- Iron body of a 24 V holding brake: it holds coil and springs and pulls the armature off the disc.
- Datum: pole face, z rearward, back at z 22; angles about the axis.
- Coil: 55.2 outside, 38.8 inside, 16.2 high, potted; leads leave at 195°.
- Armature: 69.4 across, bore 21, 0.15 mm away.
- Six springs: 5 mm outside, 25 long free, 44 N each at 18.15; on a 63 circle from 0°.
- Three M2.5 screws clamp spacers to the pole face, on the 63 circle from 30°, 6.75 mm deep.
- Housing: bore 70.2; three M3 screws on a 62 circle from 90°, 6.5 deep; 2 mm dowel at radius 31, 105°, standing 4.5 out.
- A 15 × 35 bearing's outer ring bears on the back; its inner ring and seal, inside radius 14.5, must not be touched.
- An 18.6 shaft passes through.
- Up to 120 °C. Annual need: 30 000.

The body must carry a magnetic field and has a deep ring groove. Turning that groove 30 000 times a year wastes time and metal, so the body is pressed and sintered with it, then drilled, tapped and ground on both faces.

The groove is 17 mm deep, between radii 19 and 28, which leaves the coil 0.4 mm of resin on each side and 5 mm of iron behind it. A 4 mm slot at its rim lets the leads out.

The outer pole is 7 mm wide and takes the 5.2 mm spring pockets with 0.9 mm of wall on each side. The pockets are 18 mm deep, so the springs are pressed 6.85 mm; an error of 0.1 mm in depth changes their force by only 1.5 %.

A recess 29 mm across and 1 mm deep in the back clears the bearing's inner ring and seal, and the ground face around it supports the outer ring.

The model, in CadQuery:

```python
"""Brake magnet body. z = 0 on the poles."""

from math import cos, radians, sin
import cadquery as cq

m25_drill = 2.05
m3_drill = 2.5
dowel_l = 8
dowel_clear = 2.1
brake_dowel_angle = 105
wall_t = 3.5
short_thread, short_hole = 7.5, 9
brake_d = 70
brake_bore = 21
body_h = 22
body_recess_d = 29
body_chamfer = 0.6
groove_r = (19, 28)
groove_depth = 17
pole_pcd, spacer_angle, brake_screw_pcd, brake_screw_angle, lead_angle, lead_notch = 63, 30, 62, 90, 195, 4
springs = 6
pocket_d = 5.2
pocket_depth = 18
plate_thread = 7.5
plate_hole = 9
chamfer_land = 0.2  # the flat that ends each chamfer of a sintered piece


def polar(r, angle):
    return r * cos(radians(angle)), r * sin(radians(angle))


def ring_of(pcd, count, start):
    return [polar(pcd / 2, start + k * 360 / count) for k in range(count)]


brake_dowel = polar(brake_screw_pcd / 2, brake_dowel_angle)
brake_dowel_room = dowel_l - wall_t + 1


def coil_groove():
    """The groove for the coil, and the way out for its leads."""
    ring = cq.Workplane("XY").circle(groove_r[1]).circle(groove_r[0]).extrude(groove_depth)
    notch = (
        cq.Workplane("XY")
        .box(10, lead_notch, groove_depth, centered=(False, True, False))
        .translate((groove_r[1] - 1, 0, 0))
        .rotate((0, 0, 0), (0, 0, 1), lead_angle)
    )
    return ring.union(notch)


def body_back():
    """The body's back as (radius, z): room for the rear bearing's inner ring and seal, the face for its outer ring, and a lead-in."""
    rim = brake_d / 2 - chamfer_land
    return [(brake_bore / 2, body_h - 1), (body_recess_d / 2, body_h - 1), (body_recess_d / 2 + 0.2, body_h),
            (rim - body_chamfer, body_h), (rim, body_h - body_chamfer), (brake_d / 2, body_h - body_chamfer)]


body = (
    cq.Workplane("XZ")
    .polyline([(brake_bore / 2, 0), *body_back(), (brake_d / 2, 0)])
    .close()
    .revolve(360, (0, 0, 0), (0, 1, 0))
    .cut(coil_groove())
)

# spring pockets and plate threads, up from the poles
plate_screws = ring_of(pole_pcd, 3, spacer_angle)
body = (
    body.copyWorkplane(cq.Workplane("XY"))
    .pushPoints(ring_of(pole_pcd, springs, 0))
    .circle(pocket_d / 2)
    .cutBlind(pocket_depth)
    .pushPoints(plate_screws)
    .circle(2.5 / 2)
    .cutBlind(plate_thread)
    .pushPoints(plate_screws)
    .circle(m25_drill / 2)
    .cutBlind(plate_hole)
)

# brake screws and dowel, down from the back
brake_screws = ring_of(brake_screw_pcd, 3, brake_screw_angle)
body = (
    body.copyWorkplane(cq.Workplane("XY", origin=(0, 0, body_h)))
    .pushPoints(brake_screws)
    .hole(3, short_thread)
    .pushPoints(brake_screws)
    .hole(m3_drill, short_hole)
    .pushPoints([brake_dowel])
    .hole(dowel_clear, brake_dowel_room)
)

result = body
```
